- Floor of a pool robot's filter basket: lets dirty water in, and swings down 90 degrees to drop the debris.
- Datum: centre of the 176 x 26 mm intake opening in the chassis, on the rim where this part rests; mm.
- Basket: lower rim 10 up, 244 wide, from 27 ahead to 80 behind, rear corners of radius 44.
- Hinge: axis 31.5 ahead, 10 up. The basket has a pair of eyes at each side, centred at ±89, 22.4 apart inside, for 3 mm pins.
- Basket's rear wall: a barb 9 wide and 1.6 proud, with its ledge 31.5 up. Round it stands a guard, 4 proud and open below, 23 wide inside and reaching 62 up.
- A rubber flap, 182 x 38.5, shuts the inlet from above; its 2.9 screws lie 17.5 ahead, at 0 and ±65.
- The bay's rear wall stands 89 behind.
- Load: 25 N of water and debris. Opened by a wet fingertip.
- Chlorinated water; 30,000 a year.

Debris must not fall back through the inlet, so the opening continues upward as a chimney, 34 mm above the chassis rim. The flap closes its top, and dirt settles round it in a shallow tray with 2.5 mm walls.

Two knuckles, 21.6 mm wide, turn between the basket's eyes. Their flat tops meet the basket at 90 degrees and stop the door.

At the rear a tongue with a window hooks over the barb. Of the 25 N it carries 25 x 58 / 112 = 13 N, on two legs of about 10 mm² each. To let go it bends by 1.3 mm over 21.7 mm: at 1.9 mm thick the strain is 1.5 x 1.9 x 1.3 / 21.7² = 0.8%, which ABS bears each time. Its end flares until a fingertip fits behind it, 5.4 mm off the wall.

The door is injection moulded in one piece, with slides for the latch and the pin holes.

The model, in FreeCAD:

```python
"""Basket door, drawn in the robot's coordinates: the brief's datum lies at (0, 179, 26), ahead is -y and up is +z."""

import math
import FreeCAD as App
import Part
from FreeCAD import Vector

DRAFT = 1
RIB_DRAFT = 0.6
PILOT = {2.2: 1.7, 2.9: 2.3, 3.9: 3.1}  # cored holes for ISO 7049 thread-forming screws
INTAKE = (88, 166, 192)  # half width, front, rear
PIN_SEAT = 2.98
BASKET_X, BASKET_FRONT, BASKET_REAR, BASKET_R = 122, 152, 259, 44
DOOR_Z = 26
BASKET_Z = 36
BASKET_WALL = 2.5
DOOR_HINGE_Y = 147.5
DOOR_HINGE_X = 89
KNUCKLE_W = 21.6
LUG_W = 3.6
INLET_TOP = 60
FLAP_SCREWS = [(x, 161.5) for x in (-65, 0, 65)]
LEVEL = App.Placement()
SIDE = App.Placement(Vector(), App.Rotation(Vector(1, 1, 1), 120))  # sketches in y and z, extruded along x
FRONT = App.Placement(Vector(), App.Rotation(Vector(1, 0, 0), 90))  # sketches in x and z, extruded along -y


def both(*shapes):
    """The shapes and their mirror images across the centre plane."""
    return [*shapes, *(shape.mirror(Vector(0, 0, 0), Vector(1, 0, 0)) for shape in shapes)]


def taper(height, draft=DRAFT):
    return abs(height) * math.tan(math.radians(draft))


def rect(u0, u1, v0, v1, radius=0, far_radius=None):
    far = radius if far_radius is None else far_radius
    return [(u0, v0, radius), (u1, v0, radius), (u1, v1, far), (u0, v1, far)]


def outline(corners, z, grow=0, on=LEVEL):
    """A closed line at height z through corners (u, v) or (u, v, fillet radius), offset outward by grow."""
    points = [Vector(c[0], c[1], z) for c in corners]
    hand = math.copysign(1, sum(a.cross(b).z for a, b in zip(points, points[1:] + points[:1])))
    stops = []
    for k, corner in enumerate(corners):
        a = (points[k] - points[k - 1]).normalize()
        b = (points[(k + 1) % len(points)] - points[k]).normalize()
        out = Vector(a.y + b.y, -a.x - b.x, 0) * (hand / (1 + a.dot(b)))
        tip, convex = points[k] + out * grow, math.copysign(1, a.cross(b).z * hand)
        if len(corner) > 2 and corner[2]:
            radius = max(corner[2] + convex * grow, 0.2)
            reach = radius * math.sqrt((1 - a.dot(b)) / (1 + a.dot(b)))
            middle = tip - (out - Vector(out).normalize()) * (radius * convex)
            stops.append([tip - a * reach, middle, tip + b * reach])
        else:
            stops.append([tip])
    stops = [[on.multVec(p) for p in here] for here in stops]
    edges = []
    for here, ahead in zip(stops, stops[1:] + stops[:1]):
        if len(here) == 3:
            edges.append(Part.Arc(*here).toShape())
        if (ahead[0] - here[-1]).Length > 1e-6:
            edges.append(Part.LineSegment(here[-1], ahead[0]).toShape())
    return Part.Wire(edges)


def side_face(a, b):
    """The face between an edge of the start outline and its partner in the end outline."""
    if isinstance(a.Curve, Part.Circle):
        return Part.makeLoft([Part.Wire([a]), Part.Wire([b])], False, True).Faces[0]
    a0, a1 = (v.Point for v in a.Vertexes)
    b0, b1 = (v.Point for v in b.Vertexes)
    return Part.Face(Part.makePolygon([a0, a1, b1, b0, a0]))


def pad(corners, z0, z1, draft=DRAFT, grow=0, on=LEVEL):
    """An extrusion of the outline from z0 to z1 that narrows by the draft on its way; a negative draft widens it."""
    start = outline(corners, z0, grow, on)
    if not draft:
        return Part.Face(start).extrude(on.Rotation.multVec(Vector(0, 0, z1 - z0)))
    end = outline(corners, z1, grow - taper(z1 - z0, draft), on)
    sides = [side_face(a, b) for a, b in zip(start.Edges, end.Edges)]
    return Part.makeSolid(Part.makeShell([Part.Face(start), *sides, Part.Face(end)]))


def boss(at, d, z0, z1, draft=RIB_DRAFT, on=LEVEL):
    """A round boss or core pin, d across at z0, narrowing toward z1."""
    base = on.multVec(Vector(at[0], at[1], z0))
    way = on.Rotation.multVec(Vector(0, 0, math.copysign(1, z1 - z0)))
    if not draft:
        return Part.makeCylinder(d / 2, abs(z1 - z0), base, way)
    return Part.makeCone(d / 2, d / 2 - taper(z1 - z0, draft), abs(z1 - z0), base, way)


def hole(at, d, z0, z1, on=LEVEL):
    return boss(at, d, z0, z1, 0, on)


def rib(x, y0, y1, root, z0, z1):
    return pad(rect(x - root / 2, x + root / 2, y0, y1), z0, z1, RIB_DRAFT)


def across(corners, x0, x1):
    """A side profile drawn straight across the robot."""
    return pad(corners, x0, x1, 0, on=SIDE)


def rounded_floor(hollow, z, radius):
    return hollow.makeFillet(radius, [e for e in hollow.Edges if abs(e.CenterOfMass.z - z) < 0.01])


def door_pin_hole(d, end):
    return hole((DOOR_HINGE_Y, BASKET_Z), d, DOOR_HINGE_X - KNUCKLE_W / 2 - LUG_W - 1, end, SIDE)


LATCH_KNEE, LATCH_TIP = (BASKET_REAR + 2.2, 61), (BASKET_REAR + 6.8, 70)  # the tab flares 5.4 off the wall, for a fingertip


def latch_window():
    return pad(rect(-5, 5, 50, 57.7), -BASKET_REAR + 1, -BASKET_REAR - 8, -DRAFT, on=FRONT)


basket_plan = rect(-BASKET_X, BASKET_X, BASKET_FRONT, BASKET_REAR, 6, BASKET_R)
half, ahead, behind = INTAKE
inlet, floor, back = rect(-half, half, ahead, behind, 5), DOOR_Z + BASKET_WALL, BASKET_REAR
stop = BASKET_Z + BASKET_FRONT - DOOR_HINGE_Y  # the knuckle's flat top meets the basket when the door hangs open
knuckle = across([(DOOR_HINGE_Y - 4.4, BASKET_Z - 3.6, 3.4), (BASKET_FRONT + 1, BASKET_Z - 5),
                  (BASKET_FRONT + 1, BASKET_Z - 0.4), (DOOR_HINGE_Y + 3.8, BASKET_Z - 0.4),
                  (DOOR_HINGE_Y + 3.7, stop, 3.9), (DOOR_HINGE_Y - 4.3, stop)],
                 DOOR_HINGE_X - KNUCKLE_W / 2, DOOR_HINGE_X + KNUCKLE_W / 2)
tab = [LATCH_KNEE, LATCH_TIP, (LATCH_TIP[0] - 1.4, LATCH_TIP[1] + 0.8), (back + 0.6, LATCH_KNEE[1] + 0.4)]
latch = across([(back - 1, DOOR_Z + 3), (back + 2.4, DOOR_Z + 5), *tab,
                (back + 0.3, BASKET_Z - 0.3), (back - 1, BASKET_Z - 0.3)], -12, 12)
latch = latch.common(pad(rect(-10.5, 10.5, 240, 280), DOOR_Z, 75, RIB_DRAFT))

part = pad(basket_plan, BASKET_Z, DOOR_Z).multiFuse([*both(knuckle), latch]).removeSplitter()
part = part.cut(rounded_floor(pad(basket_plan, BASKET_Z, floor, DRAFT, -BASKET_WALL), floor, BASKET_WALL / 2))
ribs = [rib(DOOR_HINGE_X + t, BASKET_FRONT + 1.5, end, 2.2, floor - 1, BASKET_Z - 1)
        for t, end in ((-8, ahead - 1), (8, 205))]
part = part.multiFuse(both(*ribs)).removeSplitter()
screw_posts = [pad(rect(x - 3.6, x + 3.6, y - 3.6, ahead - 0.3, 3.5, 0), floor - 1, INLET_TOP, RIB_DRAFT)
               for x, y in FLAP_SCREWS]
part = part.multiFuse([pad(inlet, floor - 1, INLET_TOP, DRAFT, 2.2), *screw_posts]).removeSplitter()
for tool in [pad(inlet, DOOR_Z, INLET_TOP, DRAFT), latch_window(),
             *(hole(at, PILOT[2.9], INLET_TOP, INLET_TOP - 10) for at in FLAP_SCREWS),
             *(boss(at, 4, DOOR_Z, INLET_TOP - 12) for at in FLAP_SCREWS),
             *both(door_pin_hole(PIN_SEAT, BASKET_X))]:
    part = part.cut(tool)

result = part.removeSplitter()
Part.show(result)
```
